The mains plug of a portable tester travels in the lid and must not rattle loose.

- Plug body: rubber, 24 mm wide, 30 mm long and 22 mm high above the lid's inner face. Its long edges are rounded to 3 mm, and the sides between are flat.
- The cord leaves at one end and the blades at the other, so both ends stay open.
- The user pushes the plug in and pulls it out with one hand, without looking for a catch.
- The clip is fixed for good to the lid's inner face, 1.5 mm aluminium, with nothing showing outside, and is painted with it.
- Yearly need: 3,000. Below about 5,000 a year a blanking die doesn't pay.

A strap or a catch would need a second movement, so the clip holds by spring alone: a floor with two jaws, open at both ends.

It is 18 mm long and made of 0.8 mm aluminium 5052-H32, thin enough to flex and of a kind that spot-welds to the lid. The blank is laser-cut and formed on the multi-slide.

The jaws start 1.5 mm clear of the plug at the floor and lean in. At 16 mm up, still on the plug's flat sides, they stand about 1 mm closer together than the plug is wide, so each is pushed out by about half a millimetre. Above that, lips flare to a mouth of about 28 mm and guide the plug in. The grip on rubber is friction only; how well it holds on rough roads is to be tested.

CAD program (FreeCAD, mm):

```python
"""Plug clip."""

import FreeCAD as App
import Part
from FreeCAD import Vector

PLUG = (24, 30, 22)
ADAPTER_D = 32
SLEEVE_D = 10
CLIP_T, CLIP_LIP = 0.8, (2, 4)
CLIPS = {"Plug": (PLUG[0], 16, 1.5, 0.6, 18), "Adapter": (ADAPTER_D, 22, 2, 0.9, 18), "Lead": (SLEEVE_D, 8, 1, 0.7, 12)}  # span, height, splay, bite, length


def bent(t, r, length, *points):
    """A strip of thickness t, bent to inside radius r at the corners of its centre line."""
    points = [Vector(x, 0, z) for x, z in points]
    runs = [(b - a).normalize() for a, b in zip(points, points[1:])]
    normals = [Vector(-d.z, 0, d.x) for d in runs]
    mitres = [(m + n) * (1 / (1 + m.dot(n))) for m, n in zip(normals, normals[1:])]
    mitres = [normals[0], *mitres, normals[-1]]
    left = [p + m * (t / 2) for p, m in zip(points, mitres)]
    right = [p - m * (t / 2) for p, m in zip(points, mitres)]

    # the inside of each bend is on the side it turns to
    inside, outside = [], []
    for i in range(1, len(points) - 1):
        turns_left = normals[i - 1].dot(runs[i]) > 0
        inside.append(left[i] if turns_left else right[i])
        outside.append(right[i] if turns_left else left[i])

    def at(shape, corners):
        return [e for e in shape.Edges if any((e.CenterOfMass - p).Length < 0.01 for p in corners)]

    outline = Part.makePolygon(left + right[::-1] + left[:1])
    strip = Part.Face(outline).extrude(Vector(0, length, 0))
    strip.translate(Vector(0, -length / 2, 0))
    strip = strip.makeFillet(r, at(strip, inside))
    return strip.makeFillet(r + t, at(strip, outside))


def clip(span, height, splay, bite, length):
    """Two springy jaws that lean in on what they hold, with lips that lead it in."""
    x = (span + CLIP_T) / 2
    half = [(x + splay, CLIP_T / 2), (x - bite, height), (x + CLIP_LIP[0], height + CLIP_LIP[1])]
    return bent(CLIP_T, CLIP_T, length, *[(-u, v) for u, v in half[::-1]], *half)


result = clip(*CLIPS["Plug"])
Part.show(result)
```
